- Covers the body side of a robot's forearm; one shape should serve left and right. 400 a year for five years.
- Datum: the elbow's axis, and the middle plane of the forearm's metal bar. Depth is measured toward the body.
- Bar: 26 wide, 8 thick, with 4.8 holes at 78 and 163 below the elbow. Screws pass from this side through the bar into the opposite shell.
- That shell meets this one at the middle plane. Half widths: 25 at 22 above, 40 at 68 below, 31 at 218 below; the tip is 36 above.
- The upper arm ends in a flat at depth 14, and its tip reaches 40 below the axis. A 28 mm round block joins it to the bar on the axis. The elbow does not move.
- The hand begins 211 below the axis.
- Visitors touch and grip it.

Screw cups, a flat and a hole in a rounded shell make this a moulded piece: ABS, 2.5 mm wall, drawn straight off the middle plane. It is symmetric from front to back, so it fits either arm.

At the elbow the shell is cut back to a flat at depth 13, which leaves 1 mm to the upper arm. The flat ends below in a round of 40 mm radius, 42 mm under the axis, so the upper arm's tip has 2 mm of room. A 29 mm hole passes the elbow block.

Two cups sink the screw heads out of sight. Their floors rest on the bar, so tightening clamps the floors and doesn't squeeze the hollow shell.

The lower end stops 210 mm below the axis, 1 mm short of the hand. The end and the elbow's step lean 3 degrees for the tool; the cups lean 1.

Visitors grip this piece, and square edges would be sharp under their fingers. So the outer edges of the elbow's flat and step, of the cups' mouths and of the lower end have a 0.5 mm round. To let it run on from the flat to the step, the corner between these two is filled with a 2 mm round. That begins 42 - 2 = 40 mm below the axis, where the upper arm's tip ends, so it takes none of the 1 mm gap.

CAD program (CadQuery, mm):

```python
"""Forearm inner.

z is the height above the floor, with the elbow's axis at 988. y is the depth from the bar's middle plane toward the body;
the helpers call that way the rear, and the other the front. x runs along the robot's own front and back.
"""

import math
import cadquery as cq

FOREARM = ((770, 31, -23, 34, 2.2), (820, 36, -28, 37, 2.2), (870, 39, -30, 38, 2.2), (920, 40, -29, 37, 2.2), (965, 39, -25, 33, 2.2), (992, 34, -20, 27, 2.2),
           (1010, 25, -14, 19, 2.1), (1021, 13, -8, 10, 2), (1024, 3, -3, 3, 2))
SECTIONS = 24  # sections in each loft
WALL = 2.5  # moulded shells
DRAFT = 1.5
SEAM = 0.2  # each shell stands this far off the parting
ELBOW_Z = 988
WRIST_Z = 778
FOREARM_X = 240
ELBOW_X, ELBOW_R = 226, 41  # the lap between upper arm and forearm
BAR = 8
PASSAGE = 4.8
FOREARM_SCREWS = (825, 910)
ELBOW_D = 28
EDGE_ROUND, LAP_BLEND = 0.5, 2  # outer edges that hands touch, and the corner between the elbow's flat and step


def pin(at, d, length, draft=DRAFT):
    """A drafted boss or core pin that widens from its tip toward the rear."""
    return cq.Solid.makeCone(d / 2, d / 2 + length * math.tan(math.radians(draft)), length, cq.Vector(*at), cq.Vector(0, 1, 0))


def row_curve(rows):
    """Steps between the rows and slopes at them, for curves that pass through all rows and never overshoot."""
    steps = [math.hypot(b[0] - a[0], max(abs(v - u) for u, v in zip(a[1:4], b[1:4]))) for a, b in zip(rows, rows[1:])]
    rates = [[(v - u) / step for u, v in zip(a, b)] for a, b, step in zip(rows, rows[1:], steps)]
    slopes = [rates[0], *([2 * p * q / (p + q) if p * q > 0 else 0 for p, q in zip(a, b)] for a, b in zip(rates, rates[1:])), rates[-1]]
    return steps, slopes


def row_at(rows, share):
    steps, slopes = row_curve(rows)
    along, k = share * sum(steps), 0
    while k < len(steps) - 1 and along > steps[k]:
        along, k = along - steps[k], k + 1
    t, step = along / steps[k], steps[k]
    return [(1 + 2 * t) * (1 - t) ** 2 * a + t * (1 - t) ** 2 * step * p + t * t * (3 - 2 * t) * b + t * t * (t - 1) * step * q
            for a, b, p, q in zip(rows[k], rows[k + 1], slopes[k], slopes[k + 1])]


def skin_point(rows, share, turn, wall=0):
    """A point of the skin, at a share of its length and a turn from +x toward +y; with wall, that far inside it."""
    if wall:
        rise = skin_point(rows, share + 0.01, turn) - skin_point(rows, share - 0.01, turn)
        run = skin_point(rows, share, turn + 3) - skin_point(rows, share, turn - 3)
        return skin_point(rows, share, turn) - run.cross(rise).normalized() * wall
    z, half, front, back, fullness = row_at(rows, share)
    c, s = math.cos(math.radians(turn)), math.sin(math.radians(turn))
    reach = (abs(c) ** fullness + abs(s) ** fullness) ** (-1 / fullness)
    return cq.Vector(half * reach * c, (back if s > 0 else -front) * reach * s, z)


def body(rows, wall=0):
    """The smooth solid through the rows; with wall, the room inside it."""
    turns, wires = [15 * j for j in range(24)], []
    for k in range(SECTIONS):
        share = k / (SECTIONS - 1)
        z, half = row_at(rows, share)[:2]
        if k in (0, SECTIONS - 1) and half < 5:  # a tip keeps its wall
            points = [skin_point(rows, share, turn) + cq.Vector(0, 0, -wall if k else wall) for turn in turns]
        else:
            points = [skin_point(rows, share, turn, wall) for turn in turns]
        if k in (0, SECTIONS - 1) and half >= 5:  # a wide end is level and open
            rises = [skin_point(rows, share + 0.01, turn) - skin_point(rows, share - 0.01, turn) for turn in turns]
            points = [point + rise * ((z - point.z) / rise.z) for point, rise in zip(points, rises)]
        rear, front = points[:13], points[12:] + points[:1]
        lean = math.tan(math.radians(DRAFT))  # both halves lean in from the parting
        wires.append(cq.Wire.assembleEdges([
            cq.Edge.makeSpline(arc, [cq.Vector(-way * lean, way, 0) * abs(arc[1].y), cq.Vector(-way * lean, -way, 0) * abs(arc[1].y)],
                               parameters=list(range(13)), scale=False)
            for way, arc in ((1, level(rear)), (-1, level(front)))]))
    return cq.Solid.makeLoft(wires)


def level(arc):
    """The arc with both ends on the parting."""
    return [cq.Vector(arc[0].x, 0, arc[0].z), *arc[1:-1], cq.Vector(arc[-1].x, 0, arc[-1].z)]


def cups(places, wall=0):
    """The recesses for screw heads in a shell, from floors that lie on the places; with wall, their outsides."""
    return cq.Compound.makeCompound([pin((x, y + WALL - wall, z), 9.5 + 1.6 * wall, 70, 1) for x, y, z in places])


def cup_holes(places):
    return cq.Compound.makeCompound([pin((x, y - 1, z), PASSAGE, WALL + 2) for x, y, z in places])


def drafted_end(z):
    """What a shell loses below a height; the cut leans for draft."""
    rise = math.tan(math.radians(2 * DRAFT))
    return (
        cq.Workplane("YZ")
        .polyline([(-10, z - 10 * rise), (200, z + 200 * rise), (200, z - 40), (-10, z - 40)])
        .close()
        .extrude(200, both=True)
    )


FORE_INNER_POINTS = [(0, BAR / 2, z) for z in FOREARM_SCREWS]
LAP_Y = FOREARM_X - ELBOW_X - 1


def elbow_lap(wall=0):
    """The flat at the elbow, in the forearm's inner shell."""
    width = 2 * (ELBOW_R - 1 + wall)
    return (
        cq.Workplane("ZX", origin=(0, LAP_Y - wall, ELBOW_Z - 2 + 40))
        .slot2D(80 + width, width)
        .extrude(40, taper=-3)
        .faces("<Y")
        .edges()
        .fillet(LAP_BLEND + wall)
    )


rear_half = cq.Workplane(origin=(0, SEAM, WRIST_Z - 2)).box(800, 400, 300, centered=(True, False, False))
room = cq.Workplane(obj=body(FOREARM, WALL)).cut(elbow_lap(WALL)).cut(cups(FORE_INNER_POINTS, WALL))
elbow_hole = pin((0, LAP_Y - 4, ELBOW_Z), ELBOW_D + 1, 6)

shell = (
    cq.Workplane(obj=body(FOREARM))
    .intersect(rear_half)
    .cut(room)
    .cut(drafted_end(WRIST_Z))
    .cut(elbow_lap())
    .cut(elbow_hole)
    .cut(cups(FORE_INNER_POINTS))
    .cut(cup_holes(FORE_INNER_POINTS))
)
skin = shell.faces().sort(lambda face: face.Area()).last()

result = skin.edges().filter(lambda edge: edge.BoundingBox().ymax > 5).fillet(EDGE_ROUND)  # all but the parting and the tip
```
